- Datum: contact carrier's shaft. X, Y and angles (from X toward Y) are the carrier's, at on; Z is the distance from the breaker's mid-plane.
- Holds the switch latch until a release turns it, by up to 23°. Shows red in the window at on.
- Pivot: the carrier's 4 mm sleeve, Z 9.8 to 14.
- Latch: underside at radius 9.5, ending at 99°, Z 12.6 to 13.8; presses inward with 6 N.
- Return spring: 1.6 mm inside, along Y from X 10.1, Y 0.3, Z 13.5.
- Rest stop: carrier's green band, radius 13.3 to 14.5, ending at 77°.
- Hammer finger: radius 8.4 to 11.6, reaching Z 11.2, sweeps 22° from 135°.
- Striker: 1.5 mm, Z 8.9, from X -5.1, Y -9.3, moves 3.5 mm toward +X; must also knock the contact arm beyond.
- Contact arm: Z 8.1 to 9.7; its near edge passes X -0.4, Y -9.3.
- Overload wire: 1 mm, at X 2.9, Y -11.9, pulls toward +X.
- Window: 94°, Z 7.6 to 12.6.
- Accessories: reach through a slot in the housing's side to a 1.4 mm hole in the lever, at radius 10.9, -7°.
- 300,000 a year.

Three releases and a latch meet on this lever, so I mould all their faces in one piece. Glass-filled PBT V0 resists creep under the latch's standing 6 N and insulates.

- **Catch:** its face lies at radius 9.4 about the shaft, so the lever slides from under the latch without lifting it. It starts at 94°, giving 5° of overlap, or 0.8 mm.
- **Paddle:** 1.4 x 4 mm, reaching in to Z 7.2 across striker and arm. The striker first frees the latch, then drives the paddle against the arm and opens the contact about 1.2 mm.
- **Toe:** its face at X 3.7 leaves the overload wire 0.3 mm of slack. In other trips it moves away from the wire.
- **Stud:** 2.4 mm thick at radius 10, it overlaps the hammer's finger by 2.6 mm.
- **Red band:** it continues the green one from 77° and fills the window's width. Its end is also the rest stop.
- **Spring peg:** 1 mm square, inside the 1.6 mm coil.

The plate is 2.4 mm thick, with one flat face for the parting.

The part in FreeCAD (millimetres):

```python
"""Trip lever. Z here is the brief's distance from the mid-plane with a minus sign."""

from math import cos, radians, sin, tan
import FreeCAD as App
import Part
from FreeCAD import Vector

DRAFT, PLAY = 0.6, 0.1
POLE = 8.9
SLEEVE_D = 4
BOSS_D = 5.8
CATCH_R = 9.4
CATCH_AT = 94
LEVER_X = (11.6, 14)
FLAG_R = (13.3, 14.5)
FLAG_EDGE = 77
ARM_T = 1.6
STUD_R = 10
STUD_AT = 142.5
LEVER_SEAT = (10.1, 0.3)
LEVER_SPRING_X = 13.5
PADDLE = (-4.8, -10, -3.4, -6)  # the striker unlatches through it, then drives it on against the arm: the contact is knocked 1.2 mm open


def polar(r, angle):
    return r * cos(radians(angle)), r * sin(radians(angle))


def polygon(z, *corners):
    points = [Vector(c[0], c[1], z) for c in corners]
    return Part.makePolygon(points + points[:1])


def figure(z0, z1, *corners):
    """A polygon, extruded from z0 to z1; a third number rounds that corner."""
    body = Part.Face(polygon(z0, *corners)).extrude(Vector(0, 0, z1 - z0))
    for c in corners:
        if c[2:]:
            middle = Vector(c[0], c[1], (z0 + z1) / 2)
            body = body.makeFillet(c[2], [e for e in body.Edges if (e.CenterOfMass - middle).Length < 1e-5])
    return body


def rectangle(h0, d0, h1, d1, *radius):
    return (h0, d0, *radius), (h1, d0, *radius), (h1, d1, *radius), (h0, d1, *radius)


def disc(diameter, z0, z1, centre=(0, 0)):
    return Part.makeCylinder(diameter / 2, z1 - z0, Vector(*centre, z0))


def sector(radii, start, end, z0, z1, inset=0):
    """Part of a ring from z0 to z1, its flanks drawn in by the inset at z1."""
    profile = Part.makePolygon([
        Vector(radii[0], 0, z0),
        Vector(radii[1], 0, z0),
        Vector(radii[1] - inset, 0, z1),
        Vector(radii[0] + inset, 0, z1),
        Vector(radii[0], 0, z0),
    ])
    ring = Part.Face(profile).revolve(Vector(0, 0, 0), Vector(0, 0, 1), 360)
    # sliding the wedge along its bisector draws in both of its sides
    slide = polar(inset / sin(radians((end - start) / 2)), (start + end) / 2)
    wedge = Part.Face(polygon(z0, (0, 0), polar(20, start), polar(20, end)))
    return ring.common(wedge.extrude(Vector(*slide, z1 - z0)))


bottom, top = -LEVER_X[1], -LEVER_X[0]

catch = figure(bottom, top, (-1.6, 0), polar(CATCH_R, CATCH_AT), polar(CATCH_R, 101), polar(11.3, 100.5), polar(13.6, 97), polar(13.6, 104), (-4.2, 10), polar(STUD_R, STUD_AT), (PADDLE[0], 0))
tail = figure(bottom, top, (0, 0), (PADDLE[0], 0), PADDLE[:2], (PADDLE[2], PADDLE[1]), (0, -8.6), (3.7, -8.6), (3.7, -13.2), (5.5, -13.2), (5.9, -6.5, 1), (2, -2))
arm = figure(bottom, top, *rectangle(0, -2.9, 12.4, LEVER_SEAT[1], 0.8))
socket = disc(1.4, bottom, top, polar(10.9, -7))
boss = disc(BOSS_D, bottom, -POLE - ARM_T / 2 - PLAY)

# red flag, and the paddle for the striker
flag_top = -7.2
inset = (flag_top - top) * tan(radians(DRAFT))
flag_base = sector(FLAG_R, FLAG_EDGE, 104, bottom, top)
flag = sector(FLAG_R, FLAG_EDGE, 104, top, flag_top, inset)
paddle = Part.makeLoft([
    polygon(top, *rectangle(*PADDLE)),
    polygon(flag_top, *rectangle(PADDLE[0] + inset, PADDLE[1] + inset, PADDLE[2] - inset, PADDLE[3] - inset)),
], True, True)

stud = disc(2.4, bottom, -8.6, polar(STUD_R, STUD_AT))  # for the hammer
peg = Part.makeBox(1, 1.7, 0.5 - LEVER_SPRING_X - bottom, Vector(LEVER_SEAT[0] - 0.5, LEVER_SEAT[1] - 0.2, bottom))  # peg in its spring

bore_r, bore_depth = (SLEEVE_D + 0.2) / 2, -9 - bottom
bore = Part.makeCone(bore_r, bore_r - bore_depth * tan(radians(DRAFT)), bore_depth, Vector(0, 0, -9), Vector(0, 0, -1))

part = boss.multiFuse([catch, tail, flag_base, arm, stud]).removeSplitter()
part = part.multiFuse([flag, paddle, peg])
result = part.cut(socket).cut(bore).removeSplitter()
Part.show(result)
```
